A hollow mast bolts onto a step on deck, and the joint must keep out green water. Two rooms below open into the mast's foot, and they must stay shut off from each other too.

Take the middle of the step's opening as datum, x aft. The step's opening is 1,370 x 470 mm with round ends, parted by a bar 50 mm wide across it at x -269. The flange above is flat. Twenty-four M12 bolts pass the joint: nine a side at y ±270, evenly from x -450 to 450, and three round each end on a 270 mm radius about x ±450, at 0 and ±45 degrees. The step's face runs on at least 30 mm outside the bolts. Bolted down, the faces stand 2.5 mm apart.

Salt water, sun at the edge. One per boat, four boats a year.

Two flat faces and a fixed gap ask for a flat gasket. I choose EPDM for sun and salt water, 3 mm thick, so the 2.5 mm gap squeezes it by a sixth. It is cut flat from sheet in one piece: a joint in the ring would be the first place to leak.

The ring is 40 mm wide with the bolts in its middle. A 13.5 mm hole then leaves 13 mm of rubber on each side, so water cannot reach a bolt hole from outside, nor run from the hole into the mast. The outer edge lies 290 mm from the centreline, inside the step's edge.

A 50 mm strip crosses the opening on the step's bar. Without it, air and smoke could pass from one room to the other through the gap over the bar.

The model, in build123d:

```python
"""Mast seal, drawn in its place on the boat: x runs aft from the stem and z up. The brief's datum is at x = 7500, y = 0, and the step's face at z = 3947.5."""

import math
from build123d import *

FORE_HATCH = ((3690, 185), (6400, 490))  # x and half width of each end
MAIN_HATCH = ((6400, 560), (8750, 633))  # carries the mast
GASKET = 3
SEATED = 2.5
SQUEEZE = (GASKET - SEATED) / 2  # into each face
MAST_FOOT = 3950


def steps(a, b, count):
    return [a + (b - a) * k / (count - 1) for k in range(count)]


TOP = (Align.CENTER, Align.CENTER, Align.MAX)
ABOVE = (0, 0, 1)
BELOW = (0, 0, -1)
HANDS = (-1, 1)  # port, starboard
CLEAR = {3: 3.2, 6: 6.6, 8: 9, 10: 11, 12: 13.5, 14: 15.5, 16: 17.5, 20: 22}


def spot(x, y, z, up=ABOVE):
    return Plane((x, y, z), z_dir=up).location


def sunk(places, depth):
    return [at * Pos(0, 0, -depth) for at in places]


def drill(places, d, depth, over=0):
    """Holes down from each place, begun `over` above it."""
    with Locations(*sunk(places, -over)):
        Cylinder(d / 2, depth + over, align=TOP, mode=Mode.SUBTRACT)


PLATE = 6
BULKHEADS = (2310, 3600, 5100, 7250, 10700)
NECK_PLAN = (6750, 8250, 300)
BRIDGE = 50  # where a hatch crosses a bulkhead, a ledge of this width carries a gasket across
BRIDGES = {FORE_HATCH: BULKHEADS[2] + BRIDGE / 2, MAIN_HATCH: BULKHEADS[3] + PLATE - BRIDGE / 2}


def stadium(plan, grow=0):
    """A plate from above, with round ends."""
    x0, x1, half = plan
    with BuildSketch() as shape:
        with Locations(((x0 + x1) / 2, 0)):
            SlotOverall(x1 - x0 + 2 * grow, 2 * (half + grow))
    return shape.sketch


def bridge_strip(ends, width):
    """Across the boat, over the bulkhead that this hatch crosses."""
    with BuildSketch() as strip:
        with Locations((BRIDGES[ends], 0)):
            Rectangle(width, 2000)
    return strip.sketch


def neck_windows(grow):
    """The mast's neck opens into the tank room and into the engine room; a bridge parts the two."""
    return stadium(NECK_PLAN, grow) - bridge_strip(MAIN_HATCH, BRIDGE)


STEP = 20
NECK_TOP = MAST_FOOT - SEATED - STEP
STEP_LINE = NECK_PLAN[2] - 30  # the step's bolts stand close inside the neck
STEP_BOLTS = [spot(x, hand * STEP_LINE, NECK_TOP, BELOW) for x in steps(NECK_PLAN[0] + NECK_PLAN[2], NECK_PLAN[1] - NECK_PLAN[2], 9) for hand in HANDS]
STEP_BOLTS += [spot(end + way * (STEP_LINE * math.cos(math.radians(a)) - NECK_PLAN[2]), STEP_LINE * math.sin(math.radians(a)), NECK_TOP, BELOW)
               for end, way in zip(NECK_PLAN, HANDS) for a in (-45, 0, 45)]

with BuildPart() as seal:
    extrude(Pos(0, 0, NECK_TOP + STEP - SQUEEZE) * (stadium(NECK_PLAN, -10) - neck_windows(-50)), GASKET)
    drill(STEP_BOLTS, CLEAR[12], 60)

result = seal.part
```
